- Carries the switchgear in a stone saw's cabinet, and bonds the metal cases to earth.
- Comes out forwards through an opening 1,512 wide and, at its narrowest, 597 high. Behind the opening, the cabinet's fan reaches in to x 728; it unscrews from outside.
- Datum: the plate's centre. Four M6 threads in painted rails behind it, at ±730 and ±265.
- Main breaker (105x160) centred at x 600, y -150, in line with its door handle.
- To be arranged, width x height: six drives 85x180; inverters 220x330 and 150x260; controller 220x130; power supply 100x125; relay 45x100; two contactors 75x120; branch breakers 220x90; pump starter 45x170; terminals 230x60; valves 110x70; resistor 300x60.
- Each has an M5 screw 8 above and 8 below its case, on its centre line; the inverters have four, 20 in from their sides.
- A circuit board on four press-in standoffs, 130 x 70 apart, 4.2 holes.
- The units weigh 37 kg. Dry, filtered air. 120 a year.

I start with what must breathe. The six drives stand side by side in the upper row at a pitch of 110, which leaves 25 mm of air between their cases. The larger inverter takes the left end and the smaller one stands right of the drives. Relay, contactors, power supply, controller and board share the lower row, with the breaker at the place its handle dictates.

The plate is 1,500 x 570, so it passes the opening with 6 mm to spare on each side. The fan stands 22 mm into the way of its right edge, and has to come off first.

Units get changed in service, often with no access behind, so their 42 screws go into threads in the plate. At 5 mm thick it gives M5 one diameter of thread, and it weighs about 34 kg. With the units that is some 700 N on four M6 screws, which is little.

It is S235, laser-cut, drilled and tapped. Zinc plating, not paint, keeps the surface conducting under every case. But its four screws end in painted rails, which can't be counted on as a bond. So the plate has an M6 thread at x 660, y 260, above the terminals, for a 16 mm² lead to their earth bar.

The model, in CadQuery:

```python
"""Mounting plate. Carries the drives and the switchgear"""

import cadquery as cq

CLEAR = {3: 3.4, 4: 4.5, 5: 5.5, 6: 6.6, 8: 9, 10: 11, 12: 13.5}


def grid(xs, ys):
    """Every point with one of these x and y; a single number stands for itself."""
    xs, ys = (v if isinstance(v, (tuple, list)) else (v,) for v in (xs, ys))
    return [(x, y) for x in xs for y in ys]


def about(half, centre=0):
    return (centre - half, centre + half)


def row(count, pitch, centre=0):
    return [centre + (k - (count - 1) / 2) * pitch for k in range(count)]


PANEL = (1500, 570)
PANEL_T = 5
PANEL_SCREWS = grid(about(730), about(265))
CABINET_UNITS = {  # width, height and depth, and the places on the mounting plate
    "Servo drive": ((85, 180, 180), [(x, 160) for x in row(6, 110, -60)]),
    "Blade inverter": ((220, 330, 200), [(-580, 70)]), "Mill inverter": ((150, 260, 170), [(370, 110)]),
    "Motion controller": ((220, 130, 60), [(-250, -170)]), "Power supply": ((100, 125, 115), [(110, -170)]),
    "Safety relay": ((45, 100, 115), [(220, -170)]), "Contactor": ((75, 120, 120), [(320, -170), (420, -170)]),
    "Branch breakers": ((220, 90, 75), [(600, 50)]), "Pump starter": ((45, 170, 100), [(-430, -170)]),
    "Main breaker": ((105, 160, 90), [(600, -150)]), "Terminal block": ((230, 60, 45), [(600, 200)]), "Table valves": ((110, 70, 60), [(-580, -220)]),
    "Braking resistor": ((300, 60, 60), [(-250, -20)])}
BOARD_AT = (-40, -170)
BOARD_HOLES = grid(about(65, BOARD_AT[0]), about(35, BOARD_AT[1]))
EARTH_AT = (660, 260)  # M6, for the lead to the earth bar


def unit_ears(size, at=(0, 0)):
    """Two screws for a unit, and four for an inverter."""
    return grid(about(size[0] / 2 - 20, at[0]) if min(size) >= 150 else at[0], about(size[1] / 2 + 8, at[1]))


plate = (
    cq.Workplane("XY")
    .rect(*PANEL)
    .extrude(-PANEL_T)
    .pushPoints(PANEL_SCREWS)
    .hole(CLEAR[6])
    .pushPoints([p for size, places in CABINET_UNITS.values() for at in places for p in unit_ears(size, at)])
    .hole(5)
    .pushPoints(BOARD_HOLES)
    .hole(4.2)
    .pushPoints([EARTH_AT])
    .hole(6)
)

result = plate
```
